A large plastic cover on a robot is held to a horizontal frame plate at four points, and this part makes each joint.
- The cover is 3 mm formed ABS. Its outside is exact, but its inside strays with the wall's thickness. The wall is upright here and slightly curved.
- The cover must have no visible fixing.
- The plate has an M4 thread 14 mm inside the wall, for a button-head screw with a 12 mm washer, driven from above. The threads are drilled on whole millimetres, so each may stand 0.5 mm off that place.
- On assembly, the cover must be adjustable by 1.5 mm in every horizontal direction.
- One joint may take a 100 N knock in any direction.
- 800 a year.

No visible fixing on an uneven wall means glue, and adjustment means a loose screw hole: an angle bracket, bonded to the cover and screwed to the plate. A jig holds the cover by its exact face and the bracket by a pin in its hole, and a gap-filling methacrylate takes up the rest.

The leg is 26 mm high and 24 wide. Above the bend it has about 22 x 24 = 528 mm² of flat; 100 N in shear is 0.2 MPa there. An outward knock also prises the leg off from the bend: 100 x 14 = 1,400 N mm over 24 x 22² / 6 = 1,936 mm³, which with the pull itself makes 0.9 MPa at the lower edge. Methacrylate holds several MPa on ABS.

The foot is 22 mm long with a 7 mm hole, so an M4 screw can shift 1.5 mm each way from the hole's middle, and the washer stays on the flat throughout. But the screw must start in the middle. In a bracket pushed up to the wall it wouldn't: the thread may stand 0.5 mm off, and the hole would move with the wall's inside, so the cover could be set by only 1 mm or less one way, not 1.5. So the jig's pin holds the hole where the plate's thread will be, its 0.5 mm included. The hole is 13 mm from the leg's back and the thread 14 mm from the wall, give or take 0.5, which leaves 0.5 to 1.5 mm for the glue and the wall's stray.

2 mm of 5052-H32 bends cleanly at a radius of one thickness. An upward knock on the wall, 14 mm from the hole's middle, gives 100 x 14 = 1,400 N mm over the 11.3 mm³ left beside the hole, or 124 MPa, about two thirds of its yield strength.

The model, in build123d:

```python
"""Shell bracket."""

import math
from build123d import *

EAR_T = 2
EAR_W = 24
EAR_FOOT = 22
EAR_LEG = 26
EAR_IN = 13  # the thread is 14 from the wall: a jig's pin holds this hole there, and glue fills the 1 or so behind the leg
FLOAT_HOLE = 7


def level(z):
    return Plane.XY.offset(z)


def holes(face, points, d, depth):
    add([Solid.make_cylinder(d / 2, depth, Plane(face.from_local_coords((u, v, -depth)), z_dir=face.z_dir)) for u, v in points], mode=Mode.SUBTRACT)


def folded(path, thickness, width):
    """Sheet bent at right angles along a centre line of (y, z), with an inside radius of one thickness."""
    with BuildSketch(Plane.YZ) as section:
        with BuildLine():
            FilletPolyline(*path, radius=1.5 * thickness)
        trace(line_width=thickness)
    extrude(Sketch(section.sketch.faces()[0].fuse(*section.sketch.faces()[1:]).clean().faces()), width / 2, dir=(1, 0, 0), both=True)


def angle_path(thickness, foot, leg, lean=0):
    """Centre line of a bracket whose foot lies on z = 0 and whose leg, up or (if negative) down, has its back at y = 0."""
    slant = math.tan(math.radians(lean))
    heel = -thickness / 2 / math.cos(math.radians(lean))
    return [(-foot, thickness / 2), (heel - slant * thickness / 2, thickness / 2), (heel - slant * leg, leg)]


EAR_PATH = angle_path(EAR_T, EAR_FOOT, EAR_LEG)
path = EAR_PATH

with BuildPart() as bracket:
    folded(path, EAR_T, EAR_W)
    holes(level(EAR_T), [(0, -EAR_IN)], FLOAT_HOLE, EAR_T)

result = bracket.part
```
